Design the insulation between a motor's windings and the steel of one stator slot. The slot runs through a 52 mm stack and a 2 mm plastic end former on each side, which has the same opening. Measured from the motor's axis, the slot's floor is at 37.5 mm and 13.5 mm wide, with 0.5 mm corners. The undersides of the tooth tips are at 31.2 mm, where it is 10.1 mm wide. The mouth between the tips is 2.8 mm.

Wire is wound in through the mouth by a needle. A flat wedge, 9 mm wide, is then pushed in lengthwise to close it from inside. The motor runs on a 200 V amplifier, and the copper may reach 140 °C. Every square millimetre lost here is lost to copper. We use 120,000 a year.

The liner has to cover floor, flanks and the undersides of the tooth tips, and still let the needle through. A film folded into a channel does that. I take polyester, faced with aramid for class F, cut flat and folded hot, 0.25 mm thick. It uses about 8 of the slot's 74 mm².

It is 56 mm long, flush with the outer faces of both formers, so no steel edge is left bare at the ends. The folds are 0.55 mm in radius outside, just over the slot's 0.5 mm, so the film lies against the floor instead of riding on the corners.

The two lips turn in under the tooth tips and stop 3 mm apart, just clear of the 2.8 mm mouth. The 9 mm wedge then laps each lip by 3 mm, and a turn of wire has no straight way out to the teeth.

The part in build123d (millimetres):

```python
"""Slot liner. A channel of polyester film whose lips turn in under the tooth tips; it runs through both formers. Its back lies on x = 0."""

from math import cos, radians, sin
from build123d import *

STACK_AT = 62
REAR_AT = 114
STACK_L = REAR_AT - STACK_AT
SLOTS = 12
TOOTH_W = 6.4
SLOT_LIP = 31.2
SLOT_FLOOR = 37.5
HALF_PITCH = 180 / SLOTS
LINER_T = 0.25
LINER_BEND = 0.3
LINER_GAP = 3
FORMER_T = 2
LINER_L = STACK_L + 2 * FORMER_T
UP = (Align.CENTER, Align.CENTER, Align.MIN)


def slot_half_width(r, inset=0):
    return (r * sin(radians(HALF_PITCH)) - TOOTH_W / 2 - inset) / cos(radians(HALF_PITCH))


def trough(inset):
    lip, floor = SLOT_LIP + inset, SLOT_FLOOR - inset
    with BuildSketch() as face:
        Polygon(*[(x - SLOT_FLOOR, side * slot_half_width(x, inset)) for x, side in ((lip, -1), (floor, -1), (floor, 1), (lip, 1))], align=None)
        fillet(face.vertices(), LINER_BEND + LINER_T - inset)
    return face.sketch

with BuildPart() as liner:
    extrude(trough(0), LINER_L)
    extrude(trough(LINER_T), LINER_L, mode=Mode.SUBTRACT)
    with Locations((SLOT_LIP - SLOT_FLOOR, 0)):
        Box(2, LINER_GAP, LINER_L, align=UP, mode=Mode.SUBTRACT)

result = liner.part
```
